Each motor pod of a drone shows a status light through a window in its round side wall, and this part closes that window and passes the light; 18,000 are needed a year. Measured from the pod's upright axis and the level of the arm's centre line, the wall lies between radii of about 33.6 and 36 mm, and the window runs from the open rim, 10.5 mm below that level, up to it, 13 mm wide at the rim and 12.64 mm at the top, with 2 mm corners. An LED stands behind it on a board whose upper face is 5.9 mm below the level; a lid closes the rim, and the part sees sun, dust and vibration but no load.

It has to be clear and tough, and small enough to cost almost nothing, so I mould it in polycarbonate, of a UV-stabilised grade, since the plain one yellows in the sun. At the inner face the outline copies the window with 0.03 mm of play on each side, which leaves room for a thin bond. Because the window is open at the rim and narrows upward, the lens slides in freely from below; it stops against the window's top edge, with the play at its sides still open.

The outer face follows the pod's 36 mm radius, so it lies flush at the top of the window. The pod's wall draws in to 35.8 mm at the rim, and there the lens stands 0.2 mm proud. The inner face is flat, which makes a simple parting face and leaves the lens 2.6 mm thick in the middle. On it sits a shallow dome, 6.8 mm across and 0.7 mm high, centred 4 mm below the arm's centre line. That is about 2 mm above the board, in front of the LED, where it gathers the light.

The lens's edges are 2 to 2.6 mm deep, and without draft they would drag in the mould. So they have 1 degree, narrowing from the inner face to the outer, which takes at most 0.05 mm off each edge. The play at the sides grows to about 0.07 mm at the outer face, which the bond still fills.

CAD program (OpenSCAD, mm):

```openscad
// Pod lens. x = 0 is its flat inner face, 33.4 mm out from the pod's axis, and x points outward; z = 0 is the level of the arm's centre line.

$fn = 96;

POD_R = 36;
POD_RIM = -10.5;
POD_WALL = 2.4;
LENS_W = 13;

eps = 0.01;

// Sketch in y and z, normal +x
module along() {
    rotate([90, 0, 90]) children();
}

// The window's outline, rounded at the top and drawn smaller all round by inset
module lens_window(play = 0, inset = 0) {
    half = LENS_W / 2 - play;
    r = 2 + play;
    offset(delta = -inset)
        intersection() {
            // the sides run on below the rim, so that only the top corners stay rounded
            offset(r = r) offset(delta = -r)
                polygon([
                    [half + 0.18, 2 * POD_RIM],
                    [half - 0.18, 0],
                    [-half + 0.18, 0],
                    [-half - 0.18, 2 * POD_RIM]
                ]);
            translate([-LENS_W, POD_RIM]) square([2 * LENS_W, 1 - POD_RIM]);
        }
}

// The window drawn out to the given height, narrowing by draft degrees
module drafted_window(play, height, draft) {
    hull() {
        linear_extrude(eps) lens_window(play);
        translate([0, 0, height - eps])
            linear_extrude(eps) lens_window(play, height * tan(draft));
    }
}

module collector() {
    rim_r = 3.4;
    flat_r = 1.4;
    depth = 0.7;
    bend = 5;
    slope = atan2(depth, rim_r - flat_r);
    bend_x = flat_r - bend * tan(slope / 2);
    steps = 16;
    rotate_extrude()
        polygon(concat(
            [[0, eps], [0, -depth]],
            [for (i = [0:steps])
                let (a = slope * i / steps)
                [bend_x + bend * sin(a), -depth + bend * (1 - cos(a))]],
            [[rim_r, 0], [rim_r, eps]]
        ));
}

union() {
    intersection() {
        along() drafted_window(0.03, 3, 1);  // drafted from the parting face outward
        translate([-(POD_R - POD_WALL - 0.2), 0, POD_RIM - 1])
            cylinder(r = POD_R, h = 2 - POD_RIM, $fn = 360);  // rounds the outer face only
    }
    along() translate([0, -4, 0]) collector();  // gathers the light of the LED
}
```
